In a small pneumatic gripper, one part turns the piston's push into the closing of two jaws. Datum: the end face of the piston's 8 mm rod, with the piston home.

The rod pushes 157 N outward over a 10 mm stroke to shut the jaws, and pulls back to open them. An M4 screw through the rod stands 4.2 mm out of its end. Each jaw carries a hardened 4 mm pin, 20 mm ahead of the datum, which reaches 8 mm across the gap between the jaws. That gap is 10 mm wide. When shut, the pins are 5.5 mm either side of the centre; each must open by at least 4 mm. The pocket is 35 mm wide, and at home the part may reach 26 mm ahead of the rod. It works greased, thousands of times a day, and wear here becomes play at the fingers. 600 a year.

Two slanted slots drive the pins both ways, so no springs are needed. At 25° to the stroke, 10 mm of travel moves each jaw 10 × tan 25° = 4.7 mm. Without friction each jaw would get 157 / 2 / tan 25° = 168 N; a steeper slant would open wider but press less.

The pins are hard and the slots see every cycle, so the wedge is 16MnCr5, milled from flat bar, case-hardened and ground in the slots. These are 4.06 mm wide for the 4 mm pins. The M4 thread is left soft, so that it does not turn brittle.

It is 9.8 mm thick in the 10 mm gap and 25 mm high. It widens from 22 mm at the rod to 32 mm at the front, which leaves about 2.5 mm of steel round the slots' outer ends.

The model, in OpenSCAD:

```openscad
// Wedge.

$fn = 96;

STROKE = 10;
WEDGE_ANGLE = 25;
WEDGE_T = 9.8;
WEDGE_TOP = 60;
WEDGE_HALF = 15;
PIN_D = 4;
PIN_Z = 80;
PIN_IN = 4;
SHUT_GAP = 3;
M4_PITCH = 0.7;
M4_CORE_D = 3.3;
eps = 0.01;

JAW_STROKE = STROKE * tan(WEDGE_ANGLE);
WEDGE_SLOT = [norm([STROKE, JAW_STROKE]) + PIN_D + 1, PIN_D + 0.06];  // length, width
WEDGE_SLOT_AT = [SHUT_GAP / 2 + PIN_IN + JAW_STROKE / 2, PIN_Z - STROKE / 2];

module oval(length, width) {
    hull()
        for (side = [1, -1])
            translate([side * (length - width) / 2, 0])
                circle(d = width);
}

// A symmetrical trapezoid, wider at the top, with its corners rounded.
module outline(low_half, high_half, low, high, low_r, high_r) {
    lean = atan((high_half - low_half) / (high - low));
    low_y = low_half + low_r * (tan(lean) - 1 / cos(lean));
    high_y = high_half - high_r * (tan(lean) + 1 / cos(lean));
    hull()
        for (side = [1, -1]) {
            translate([side * low_y, low + low_r]) circle(low_r);
            translate([side * high_y, high - high_r]) circle(high_r);
        }
}

// Metric thread, drilled two pitches deeper; it opens at z = 0 and runs toward +Z.
module tap(size, pitch, core_d, depth) {
    core = core_d / 2;
    end = depth + 2 * pitch;
    rotate_extrude()
        polygon([
            [0, -eps], [size / 2, -eps], [size / 2, depth],
            [core, depth], [core, end], [0, end + 0.6 * core]
        ]);
}

module wedge_slot(side) {
    translate([side * WEDGE_SLOT_AT[0], WEDGE_SLOT_AT[1]])
        rotate(90 - side * WEDGE_ANGLE)
            oval(WEDGE_SLOT[0], WEDGE_SLOT[1]);
}

// Drawn with the piston home: the rod's end face is z = 60, the stroke runs toward +Z, and the jaws move along Y.
// Its two slots, case-hardened and ground, draw the jaws together.
module wedge() {
    difference() {
        rotate([90, 0, 90])
            linear_extrude(WEDGE_T, center = true)
                difference() {
                    outline(WEDGE_HALF - 4, WEDGE_HALF + 1, WEDGE_TOP, PIN_Z + 5, 2, 3);
                    for (side = [1, -1])
                        wedge_slot(side);
                }
        translate([0, 0, WEDGE_TOP])
            tap(4, M4_PITCH, M4_CORE_D, 5.5);
    }
}

wedge();
```
